At the elbow of a toy arm, the gripper's drive passes from a shaft in the upper arm to one in the forearm. The piece between them turns freely on the elbow's hollow spigot. We build 50,000 arms a year.

Axial sizes run from the shoulder of that spigot toward its tip. The spigot is 10.6 mm in diameter at 0 and tapers to 10.2 mm at 17.7 mm, where the forearm's housing begins. The upper arm's shaft lies at -4.5 mm with a 12-tooth pinion, whose end is 14.3 mm from the elbow's axis. The forearm's shaft lies at 21.5 mm with a 10-tooth pinion, starting 12.1 mm from the axis. Both are module 1, 20°, with stub teeth that stand 0.85 mm above the pitch circle, and point at the elbow's axis. Each shaft must turn 2.5 times for one turn of this piece, or the gripper moves when the arm bends. If the gripper jams, the pinions push with up to 40 N and 48 N.

A ratio of 2.5 gives 30 teeth for the 12-tooth pinion and 25 for the 10-tooth one. They become two rings of face teeth, back to back on one acetal body, so the torque never crosses a joint. The pitch planes lie 1.5 and 16.5 mm from the spigot's shoulder, 6 and 5 mm from the shafts.

The large ring's teeth are 2.4 mm long and see about 31 MPa at 40 N. The small ring's are 2 mm long and see 45 MPa at 48 N. Acetal takes about 65.

Teeth this far out would tilt on a thin disc, so a long hub runs from 0.2 to 17.5 mm and guides the piece along the spigot up to the housing. Its ends also set the axial play, 0.2 mm at each side. Both faces are hollowed between rim and hub down to a common 1.6 mm web, and the mould opens along the axis.

The model, in build123d:

```python
"""Double crown. The spigot's shoulder is at z = 8 and its tip lies toward -z; names that end in _X are places along z."""

import math
from build123d import *

WALL = 1.6
DRAFT = 0.6  # degrees
TAPER = math.tan(math.radians(DRAFT))
PLAY = 0.3
GAP = 0.2  # between faces that run on each other
LEAD = 0.4  # lead-in chamfers
ADDENDUM = 0.85
DEDENDUM = 1.15
CROWN_FACE = (0.97, 1.13)  # inner and outer end of a crown's teeth, as shares of its pitch radius
COARSE = 1.0
PINION_TEETH = 10
CROWN_TEETH = 25
BIG_CROWN_TEETH = 30
BIG_PINION_TEETH = 12


def crown_d(module, teeth):
    return round(module * teeth * CROWN_FACE[1] + 0.5, 1)


SPIGOT = 10.6
FORE_FAR_SEAM = -9.7
UPPER_SHAFT_X, FORE_SHAFT_X = 12.5, -13.5
PINION_R = COARSE * PINION_TEETH / 2
BIG_CROWN_X, SMALL_CROWN_X = UPPER_SHAFT_X - COARSE * BIG_PINION_TEETH / 2, FORE_SHAFT_X + PINION_R


def disc(d, *places):
    with BuildSketch() as sketch:
        with Locations(*(places or [(0, 0)])):
            Circle(d / 2)
    return sketch.sketch


def outline(*points):
    """A polygon; a third number rounds that corner."""
    area = sum(a[0] * b[1] - b[0] * a[1] for a, b in zip(points, [*points[1:], points[0]]))
    with BuildSketch() as sketch:
        Polygon(*[point[:2] for point in (points if area > 0 else points[::-1])], align=None)
        for radius in {point[2] for point in points if len(point) > 2 and point[2]}:
            spots = [point[:2] for point in points if point[2:] == (radius,)]
            fillet([v for v in sketch.vertices() if any(math.dist((v.X, v.Y), spot) < 1e-4 for spot in spots)], radius)
    return sketch.sketch


def thinning(module):
    """Half the backlash of a pair."""
    return min(0.15 * module, 0.125)


def involute(angle):
    return math.tan(angle) - angle


def prism(sketch, z0, z1, taper=DRAFT):
    """The sketch at z0, drawn out to z1 and narrowing on the way."""
    way = 1 if z1 > z0 else -1
    solids = extrude(Pos(0, 0, z0) * sketch, abs(z1 - z0), dir=(0, 0, way), mode=Mode.PRIVATE).solids()
    if taper:
        sides = lambda solid: [face for face in solid.faces() if abs(face.normal_at().Z) < 0.5]
        solids = [solid.draft(sides(solid), Plane((0, 0, z0), z_dir=(0, 0, way)), taper) for solid in solids]
    return Part(solids)


def pad(sketch, z0, z1, taper=DRAFT):
    add(prism(sketch, z0, z1, taper))


def pocket(sketch, z0, z1, taper=DRAFT):
    cut(prism(sketch, z0, z1, taper))


def taper_of(length):
    """Short seats need no draft."""
    return 0 if length <= 3 else TAPER


def bore(d, z0, z1, *places, straight=False):
    """Round holes to z1, with a lead-in at their mouth z0."""
    taper = 0 if straight else taper_of(abs(z1 - z0))
    lead, end = math.copysign(LEAD, z1 - z0), d / 2 - abs(z1 - z0) * taper
    core = turned((0, z0), (d / 2 + LEAD, z0), (d / 2 - LEAD * taper, z0 + lead), (end, z1), (0, z1))
    cut(*[Pos(at) * core for at in places or [(0, 0)]])


def cut(*solids):
    add(list(solids), mode=Mode.SUBTRACT)


def turned(*points):
    """A profile in (radius, z), revolved about z."""
    return revolve(Plane.XZ * outline(*points), Axis.Z, mode=Mode.PRIVATE)


def narrowed(d, length):
    """What the draft leaves of a diameter after this length."""
    return d - 2 * length * TAPER


def crown_teeth(module, teeth, pitch_z, facing, pinion=PINION_TEETH, which=None):
    """Face teeth for a spur pinion, the first on +X, pointing up (1) or down (-1); they thin and lean more toward the rim."""
    sections, radius, pressure = [], module * pinion / 2, math.radians(20)
    for share in CROWN_FACE:
        lean = math.acos(math.cos(pressure) / share)
        thick = share * (math.pi * module - 2 * radius * (math.pi / 2 / pinion + involute(pressure) - involute(lean))) - thinning(module)
        half = lambda h: thick / 2 - (h + radius * (share - 1)) * math.tan(lean)
        root, tip = -(DEDENDUM + 0.05) * module, ADDENDUM * module
        corners = [(-half(root), root), (half(root), root), (half(tip), tip), (-half(tip), tip)]
        sections.append(Wire.make_polygon([(share * module * teeth / 2, y, pitch_z + facing * h) for y, h in corners]))
    tooth = Solid.make_loft(sections, ruled=True)
    return [Rot(0, 0, 360 * k / teeth) * tooth for k in which or range(teeth)]


def crown_root(module, pitch_z, facing):
    return pitch_z - facing * DEDENDUM * module


def spigot_d(x):
    return narrowed(SPIGOT, 8 - x)


big_root, small_root, step = crown_root(COARSE, BIG_CROWN_X, 1), crown_root(COARSE, SMALL_CROWN_X, -1), -2.6
with BuildPart() as crown:
    pad(disc(crown_d(COARSE, BIG_CROWN_TEETH) + 0.1), step, big_root)
    pad(disc(crown_d(COARSE, CROWN_TEETH) + 0.1), step, small_root)
    add(crown_teeth(COARSE, BIG_CROWN_TEETH, BIG_CROWN_X, 1, BIG_PINION_TEETH) + crown_teeth(COARSE, CROWN_TEETH, SMALL_CROWN_X, -1))
    pocket(disc(28.6), big_root, step + WALL)
    pocket(disc(23.6), small_root, step)
    pad(disc(14.6), step + WALL, 8 - GAP)
    pad(disc(14.2), step, FORE_FAR_SEAM + GAP)
    bore(spigot_d(8) + PLAY, 8 - GAP, -12)

result = crown.part
```
